An inspection camera rolls from side to side on a hub, and this upright carries the hub on the sliding saddle. Datum is the middle of the foot on the saddle, which is 47 mm wide; front is -y.

- From the saddle, M5 screws at x ±17 stand 10 mm up and 4 mm dowels at x ±8 stand 5 mm up.
- The hub is 23.92 mm in diameter, on a y axis 35 mm up. Friction washers 32 mm across turn against your front and back faces.
- An index plunger, M8 x 1 with an 11 mm body, points at the hub's axis from -x. It seats 23.5 mm from the axis.
- A yoke 32 mm high, centred on the axis, turns 1 mm ahead of your front face. It must stop just past 30 degrees either way, against a 5 mm pin.

Someone leaning on the camera puts 19 N m on the foot, tipping forward. Keep within 20 mm front to back. 100 a year, used indoors.

The upright is a bearing, a stop and a bracket in one, so I mill it from 6061. Face, outline and bore come in one set-up, which keeps the bore square to the face. The hub and washers rub on it, so it is hard anodised, 0.05 mm thick. That narrows a hole by about 0.05 mm: the 24 mm bore still clears the hub by 0.03 mm, but the threads and the pin holes must be plugged for the bath. The model leaves the outer edges sharp, where a hard coat chips and a hand can be cut: they must be broken by 0.3 mm before the bath.

It is 47 mm wide, 16 thick and 52 high. The height covers the washer, whose top is at 35 + 16 = 51 mm. Tipping about the front edge, 8 mm from the screws, 19 N m pulls each M5 screw with 1.2 kN. That is well within a normal preload. At the bore about 23 mm of width is left, and the stress there is near 20 MPa.

One pin serves both ends of the swing. With the yoke's half height of 16 mm and the pin's radius of 2.5, it stands 18.5 / cos 31.5° = 21.7 mm below the axis. Its hole is a press fit right through. The plunger's thread runs from the left side into the bore.

The model, in CadQuery:

```python
"""Front post."""

import math
import cadquery as cq

SADDLE_W = 47
POST_T, POST_H, POST_AXIS = 16, 52, 35
POST_SCREWS = 34
POST_DOWELS = 16
POST_TAP = 11.5
EDGE = 0.5  # lead-in at both ends of the bore
TILT = 30
SWING = TILT + 1.5  # the stops lie past the outer index slots, so that the plungers always drop in
YOKE_H = 32
HUB_D = 24
STOP_D = 5
ROLL_THREAD = 8
ROLL_STOP = (YOKE_H + STOP_D) / 2 / math.cos(math.radians(SWING))
PITCH = {2: 0.4, 2.5: 0.45, 3: 0.5, 4: 0.7, 5: 0.8, 6: 1}
DOWEL_D = 4
DOWEL_DEPTH = 6
PRESS = 0.02
REAM = 0.2


def foot_holes(post, spacing, d, depth):
    """Two blind holes in the foot."""
    return post.faces("<Z").workplane(origin=(0, 0, 0)).rarray(spacing, 1, 2, 1).hole(d, depth)


def tapped(post, spacing, d, depth):
    """A blind thread, drilled three pitches deeper."""
    post = foot_holes(post, spacing, d, depth)
    return foot_holes(post, spacing, d - PITCH[d], depth + 3 * PITCH[d])


def reamed(post, spacing, d, depth):
    """A blind fit, drilled 1 mm deeper."""
    post = foot_holes(post, spacing, d, depth)
    return foot_holes(post, spacing, d - REAM, depth + 1)


post = (
    cq.Workplane("XY")
    .box(SADDLE_W, POST_T, POST_H, centered=(True, True, False))
    .faces("<Y")
    .workplane(origin=(0, 0, POST_AXIS))
    .hole(HUB_D)
    .faces("<Y or >Y")
    .edges("%CIRCLE")
    .chamfer(EDGE)
    .faces("<X")
    .workplane(origin=(0, 0, POST_AXIS))
    .hole(ROLL_THREAD, SADDLE_W / 2)
    .faces("<Y")
    .workplane(origin=(0, 0, POST_AXIS - ROLL_STOP))
    .hole(STOP_D - PRESS)
)
post = tapped(post, POST_SCREWS, 5, POST_TAP)
post = reamed(post, POST_DOWELS, DOWEL_D, DOWEL_DEPTH)

result = post
```
